Design the piece that keeps two ball bearings' inner rings apart inside a pivot boss. Measured from the boss's middle, the bearings' inner faces lie 22.4 mm either way. The inner rings have a 25 mm bore and are 33.6 mm outside; the outer rings start at 34.1 mm. The boss is bored to 51.97 mm, and a circlip beside each bearing reaches 2.15 mm towards the middle and inward to a 43 mm circle. A 24.98 mm pin with a 2 mm chamfer is pushed through after both bearings are in, when nobody can reach the spacer. Screws on the pin then clamp the inner rings with up to about 20 kN. Six go into each machine, so 720 a year.

A plain sleeve would do for the clamping, but it would drop by 5 mm or more, on to the circlips, and block the pin. So the sleeve has a collar, 51.4 mm across and 16 mm long, at its middle. It lets the spacer sag by less than 0.3 mm, which the pin's chamfer picks up. The collar stays 12 mm clear of each circlip's groove.

The length is 44.8 mm, the distance between the bearings. The sleeve is 33 mm across, so its ends press on the inner rings and miss the outer ones. The 25.3 mm bore clears the pin. Under 20 kN the 261 mm² left at the chamfered ends sees 77 MPa, so S235 is enough. It is turned from tube, with 0.5 mm chamfers, and zinc plated.

The part in FreeCAD (millimetres):

```python
"""Bearing spacer, from one end at z = 0; the boss's middle lies at z = 22.4."""

import FreeCAD as App
import Part
from FreeCAD import Vector


def grid(xs, ys):
    return [(x, y) for x in xs for y in ys]


PIVOT_BEARING = (25, 52, 20.6)  # bore, outside and width of a 3205-2RS
BEARING_OUT = 43
SPACER_D = 33
PILOT_D = 51.4
PILOT_L = 16
PIN_D = PIVOT_BEARING[0]


def lead_in(part, size, *rims):
    """Chamfers the circles about the z axis that have these diameters and heights."""
    circles = [e for e in part.Edges if isinstance(e.Curve, Part.Circle)]
    return part.makeChamfer(size, [e for e in circles if any(abs(2 * e.Curve.Radius - d) < 1e-3 and (e.Curve.Center - Vector(0, 0, z)).Length < 1e-3 for d, z in rims)])


BEARING_FACE = BEARING_OUT - PIVOT_BEARING[2]  # from the boss's middle to a bearing

length = 2 * BEARING_FACE
collar = (BEARING_FACE - PILOT_L / 2, BEARING_FACE + PILOT_L / 2)

sleeve = Part.makeCylinder(SPACER_D / 2, length)
sleeve = sleeve.fuse(Part.makeCylinder(PILOT_D / 2, PILOT_L, Vector(0, 0, collar[0])))
sleeve = sleeve.cut(Part.makeCylinder((PIN_D + 0.3) / 2, length)).removeSplitter()

result = lead_in(sleeve, 0.5, *grid((SPACER_D, PIN_D + 0.3), (0, length)), *[(PILOT_D, z) for z in collar])
Part.show(result)
```
